This is the left half of a toy robot's pelvis, which carries the upper body on two swinging legs. A push on the head puts about 100 N, upright, on crank and on shaft. Datum: x left from the joint plane, y rearward, z from the floor.

- Hip crank: sleeve 12 mm across at y 0, z 188, turning ±10°; its thrust ribs end at x 18. The thigh begins at x 20.3.
- Fixed steel shaft, 4 mm, along x at y −15, z 177.
- Rocker pin: upright on x 0, y 0, about 5.5 mm across, z 208 to 219.
- A rod rises inside from y 19, z 194.5 and leaves upward near y 6.
- Torso floor: z 225.2 to 227, its opening reaching y ±18.7. The belt rests at z 205.1.
- Right half: 5.5 mm bosses ending at x −9, at (y, z) (−19, 195), (12.3, 179.6), (−13, 218).
- Buckle: a 2 mm forked tongue enters from the front on x 0 and grips round (−19, 195).

60,000 a year.

Everything inside can be laid in along x, so the half is an open tub drawn that way. ABS with 1.8 mm walls suits it.

The hip bore is 12.15 mm, close enough to limit the body's wobble. Even 100 N on 12 × 1.8 mm of wall is only 5 N/mm², so no bush is needed. The 4 mm shaft is pressed into a 3.95 mm hole, and a 9 mm boss gives it more length than the wall alone.

A small box with 1.5 mm walls reaches the joint plane and holds half of the rocker's bore, bearing the pin at two heights.

Above the block stands an open neck for the rod. A groove 2.5 mm deep, from z 225 to 227.2, takes the torso's floor, so the waist locks when the torso closes round it. Three screw tubes reach across the joint and socket over the right half's bosses, which lines up the halves. The front tube has two square shoulders for the buckle's barbs.

CAD program (FreeCAD, mm):

```python
"""Pelvis left."""

import math
import FreeCAD as App
import Part
from FreeCAD import Vector

WALL = 1.8
DRAFT = 1.0
RIB_DRAFT = 0.6
PLAY = 0.25
FAR = 450
WELL_D, TUBE_D, BOSS_D, CLEAR_D, FLOOR, SPIGOT = 5.6, 8, 5.5, 3, 1.8, 1.2
TONGUE_T = 2
TONGUE_RIM = 1.5
EYE_D = 8.5
LEDGE = 0.3
HIP_Z = 188
LEFT = 1
WAIST_Z = 225.2
BELT_Z, PELVIS_X, PELVIS_NECK, PELVIS_TOP = 205.3, 20, 21, 230
PELVIS = [(-33.2, 215), (-33.2, 167.5, 32.5), (28, 167.5, 27), (28, 215)]
PELVIS_PILLARS = [(-19, 195, -9), (12.3, 179.6, -9), (-13, 218, -9)]  # y, z, seat
LINK_Y = -15
LINK_DROP = 11
SLEEVE_D = 12
HIP_SHAFT_D = 4
CLOSE = 0.15  # across the pivots that hold the body upright
BALL_R = 17
ROCKER_PIN_D = 5.5


def spot(axis, u, v, w):
    """The point at w along an axis; u and v are the two other coordinates, in the order x, y, z."""
    return Vector(*{"X": (w, u, v), "Y": (u, w, v), "Z": (u, v, w)}[axis])


def lean(length, degrees=DRAFT):
    return abs(length) * math.tan(math.radians(degrees))


def polar(radius, degrees, centre=(0, 0)):
    return centre[0] + radius * math.cos(math.radians(degrees)), centre[1] + radius * math.sin(math.radians(degrees))


def both(half):
    """A symmetric outline from its right half."""
    return [*half, *((-p[0], *p[1:]) for p in reversed(half) if p[0])]


def rect(u0, u1, v0, v1, r=0):
    return [(u0, v0, r), (u1, v0, r), (u1, v1, r), (u0, v1, r)]


def grown(outline, by):
    """An outline of corners (u, v) or (u, v, radius), moved outward."""
    points = [Vector(p[0], p[1], 0) for p in outline]
    hand = math.copysign(1, sum(a.cross(b).z for a, b in zip(points, points[1:] + points[:1])))
    moved = []
    for k, p in enumerate(points):
        a, b = (p - points[k - 1]).normalize(), (points[(k + 1) % len(points)] - p).normalize()
        corner = p + (a + b).cross(Vector(0, 0, hand)) * (by / (1 + a.dot(b)))
        radius = outline[k][2] if len(outline[k]) > 2 else 0
        moved.append((corner.x, corner.y, radius and max(radius + by * math.copysign(1, a.cross(b).z * hand), 0.2)))
    return moved


def contour(points, radii):
    """A closed wire through points, its corners rounded."""
    arcs, ends = [], []
    for k, (p, r) in enumerate(zip(points, radii)):
        if not r:
            ends.append((p, p))
            arcs.append([])
            continue
        a, b = (points[k - 1] - p).normalize(), (points[(k + 1) % len(points)] - p).normalize()
        half = a.getAngle(b) / 2
        start, end = p + a * (r / math.tan(half)), p + b * (r / math.tan(half))
        middle = p + (a + b).normalize() * (r / math.sin(half) - r)
        ends.append((start, end))
        arcs.append([Part.Arc(start, middle, end).toShape()])
    edges = []
    for k in range(len(points)):
        edges += arcs[k]
        edges.append(Part.makeLine(ends[k][1], ends[(k + 1) % len(points)][0]))
    return Part.Wire(edges)


def tiers(axis, outline, levels):
    """An outline carried along an axis through levels (place, growth)."""
    rings = [(w, grown(outline, by)) for w, by in levels]
    return Part.makeLoft([contour([spot(axis, u, v, w) for u, v, _ in ring], [p[2] for p in ring]) for w, ring in rings], True, True)


def prism(axis, outline, start, end, draft=DRAFT):
    """A drafted extrusion: true to the outline at start, narrower at end."""
    return tiers(axis, outline, [(start, 0), (end, -math.copysign(lean(end - start, abs(draft)), draft))])


def turned(axis, at, profile):
    """A revolved profile of (diameter, place), closed along the axis."""
    closed = [(0, profile[0][1]), *profile, (0, profile[-1][1])]
    points = [spot(axis, at[0] + d / 2, at[1], w) for d, w in closed]
    section = Part.Face(Part.makePolygon(points + points[:1]))
    return section.revolve(spot(axis, *at, 0), spot(axis, 0, 0, 1), 360)


def post(axis, at, d, start, end, draft=DRAFT):
    """A drafted pin or hole: d across at start, narrower at end."""
    return turned(axis, at, [(d, start), (d - 2 * math.copysign(lean(end - start, abs(draft)), draft), end)])


def block(x0, x1, y0, y1, z0, z1):
    return Part.makeBox(abs(x1 - x0), abs(y1 - y0), abs(z1 - z0), Vector(min(x0, x1), min(y0, y1), min(z0, z1)))


def beyond(axis, place, way, far=FAR):
    """All that lies on one side of a flat parting."""
    a, b = spot(axis, -far, -far, place), spot(axis, far, far, way * far)
    return block(a.x, b.x, a.y, b.y, a.z, b.z)


def overrun(axis, place, way):
    """Stock past the parting, for pillars that reach into the other shell."""
    return beyond(axis, place, way, FAR - 30)


def bar(a, b, width):
    """The outline of a straight bar from a to b."""
    across = math.degrees(math.atan2(b[1] - a[1], b[0] - a[0])) + 90
    return [polar(width / 2, across, a), polar(-width / 2, across, a), polar(-width / 2, across, b), polar(width / 2, across, b)]


def wells(axis, way, pillars, floor=FLOOR):
    """The counterbores of screws whose heads lie toward way."""
    return [post(axis, (u, v), WELL_D, seat + way * floor, seat + way * 70, -RIB_DRAFT) for u, v, seat in pillars]


def tubes(axis, way, pillars):
    """The tubes round those counterbores, each with a socket for the other shell's boss."""
    profile = [(CLEAR_D, FLOOR + 0.5), (CLEAR_D, 0), (BOSS_D + 0.15, 0), (BOSS_D + 0.25, -SPIGOT), (TUBE_D, -SPIGOT), (TUBE_D + 2 * lean(70, RIB_DRAFT), 70)]
    return [turned(axis, (u, v), [(d, seat + way * w) for d, w in profile]) for u, v, seat in pillars]


def catch(pin, seam, side, eye, toward, d=EYE_D):
    """Two square shoulders on a pillar, for the barbs of a trim piece's forked tongue."""
    heel = polar(-LEDGE * d, toward, eye)
    outline = [polar(0.4 * d, toward + 90, eye), polar(d / 2 - 0.05, toward + 90, heel), polar(d / 2 - 0.05, toward - 90, heel), polar(0.4 * d, toward - 90, eye)]
    return prism(pin, outline, seam - side * 1.5, seam + side * 40, -RIB_DRAFT)


def tongue_slot(pin, seam, side, eye, toward, reach, d=EYE_D):
    """The notch in a shell's rim that such a tongue passes."""
    return prism(pin, bar(eye, polar(reach, toward, eye), d + 2 * TONGUE_RIM + 1.8), seam - side, seam + side * (TONGUE_T / 2 + 0.25), 3)


side = LEFT

neck = both([(0, BELT_Z - 2), (PELVIS_NECK, BELT_Z - 2), (PELVIS_NECK, WAIST_Z - 0.2), (PELVIS_NECK - 2.5, WAIST_Z - 0.2), (PELVIS_NECK - 2.5, WAIST_Z + WALL + 0.2),
             (PELVIS_NECK, WAIST_Z + WALL + 0.2), (PELVIS_NECK, PELVIS_TOP), (0, PELVIS_TOP)])
box = rect(-5.2, 4.5, HIP_Z + BALL_R + 4.2, HIP_Z + BALL_R + 12.4)  # bears the rocker's pin

outside = tiers("X", PELVIS, [(-side, 0), (side * (PELVIS_X - 1), -0.35), (side * PELVIS_X, -1.2)])
outside = outside.common(prism("X", rect(-40, 40, 160, BELT_Z - 0.2), -side, side * 30, RIB_DRAFT))
outside = outside.fuse(prism("X", neck, -side, side * PELVIS_X, RIB_DRAFT))
outside = outside.fuse(overrun("X", -side * 0.5, -side))
outside = outside.cut(post("X", (0, HIP_Z), SLEEVE_D + CLOSE, -30, 30, 0))
outside = outside.cut(wells("X", 1, PELVIS_PILLARS))

core = prism("X", grown(PELVIS, -WALL), -side, side * (PELVIS_X - WALL))
core = core.common(prism("X", rect(-40, 40, 160, BELT_Z - WALL), -side, side * 30, RIB_DRAFT))
core = core.fuse(prism("X", both([(0, 200), (PELVIS_NECK - WALL, 200), (PELVIS_NECK - WALL, WAIST_Z - 2), (PELVIS_NECK - 4.3, WAIST_Z - 2), (PELVIS_NECK - 4.3, PELVIS_TOP + 3), (0, PELVIS_TOP + 3)]),
                       -side, side * (PELVIS_X - WALL), RIB_DRAFT))
core = core.cut(prism("X", box, -side, side * 30, -RIB_DRAFT).cut(prism("X", grown(box, -1.5), -side * 2, side * 31, RIB_DRAFT)))
core = core.cut(post("X", (LINK_Y, HIP_Z - LINK_DROP), 9, side * 15.5, side * 30, -DRAFT))
core = core.fuse(beyond("X", 0, -side))
core = core.fuse(post("Z", (0, 0), ROCKER_PIN_D + PLAY, 205, 222, RIB_DRAFT))
core = core.fuse(turned("X", (LINK_Y, HIP_Z - LINK_DROP), [(HIP_SHAFT_D + by, side * x) for by, x in ((0.7, 15), (-0.05, 16), (-0.05, PELVIS_X + 1))]))
core = core.fuse(tongue_slot("X", 0, side, PELVIS_PILLARS[0][:2], 180, 18))
core = core.cut(tubes("X", 1, PELVIS_PILLARS))
core = core.cut(catch("X", 0, side, PELVIS_PILLARS[0][:2], 180))

result = outside.cut(core).removeSplitter()
Part.show(result)
```
